A 400 kg stabilizer cabinet is lifted by crane from four M12 eye bolts, one near each upper corner. The frame there is only 2 mm steel, so each corner needs a reinforcement under the roof.

Measure from the frame's outer corner. Two level flanges meet there, one from the side and one from the front or rear. Each is 40 mm wide, and they are joined by a weld seam. Their undersides are flush. The bends have an inside radius of 2 mm, so the flat underside starts 4 mm from the outer faces. The eye bolt passes through the side's flange, 24 mm from the side face and 70 mm from the front or rear face, into a nut below the reinforcement.

Slings rarely share evenly, so let two corners carry everything: 400 × 9.81 / 2 = 1,962 N each. Left and right corners are mirrored. Yearly need: 1,200.

The 2 mm flange cannot take the eye bolt alone. The load acts 20 mm from the start of the bend: 1,962 × 20 = 39 N m. Over a 126 mm length, 2 mm sheet has 84 mm³, which means 467 N/mm², and it would bend.

A flat plate of 5 mm S235 under both flanges spares the bend this moment, which the 2 mm side wall could not hold either. It spans the corner like a beam. The front or rear flange holds down its far end, 126 mm from the side edge, with 1,962 × 20 / 126 = 311 N. The side's flange holds the other 1,651 N, 23.5 mm from the bolt, which makes 39 N m in the plate. Across that line the plate is 93 mm wide, or 79.5 mm without the hole. This has 79.5 × 5² / 6 = 331 mm³ and sees 117 N/mm², half of the 235 at which S235 yields. The plate is laser cut, tumbled, welded in and coated with the frame.

Its two outer edges start 4 mm from the corner's faces, clear of the bends' inside radii. Both run to 130 mm, so the plate bridges the seam and ties the two flanges together. A slanted edge joins the 36 mm wide ends.

The 13.5 mm hole clears M12 and lies close to the middle of the side edge. The plate is flat, so turning it over serves the mirrored corners: one blank for all four.

The model, in CadQuery:

```python
"""Lifting gusset."""

import cadquery as cq

CLEAR = {3: 3.4, 4: 4.5, 5: 5.5, 6: 6.6, 8: 9, 10: 11, 12: 13.5}
FRAME = 2
BEND = 2 * FRAME  # outside radius of the frame's bends
FLANGE = 40
LIFT_IN, LIFT_Y, GUSSET, GUSSET_T = 24, 70, 130, 5  # M12 sockets for eye bolts under the roof


def make_lifting_gusset():
    """Origin: the frame's outer corner in plan, at half the plate's thickness; x leads inward from the side face."""
    return (
        cq.Workplane("XY", origin=(0, 0, -GUSSET_T / 2))
        .polyline([(BEND, BEND), (GUSSET, BEND), (GUSSET, FLANGE), (FLANGE, GUSSET), (BEND, GUSSET)])
        .close()
        .moveTo(LIFT_IN, LIFT_Y)
        .circle(CLEAR[12] / 2)
        .extrude(GUSSET_T)
    )


result = make_lifting_gusset()
```
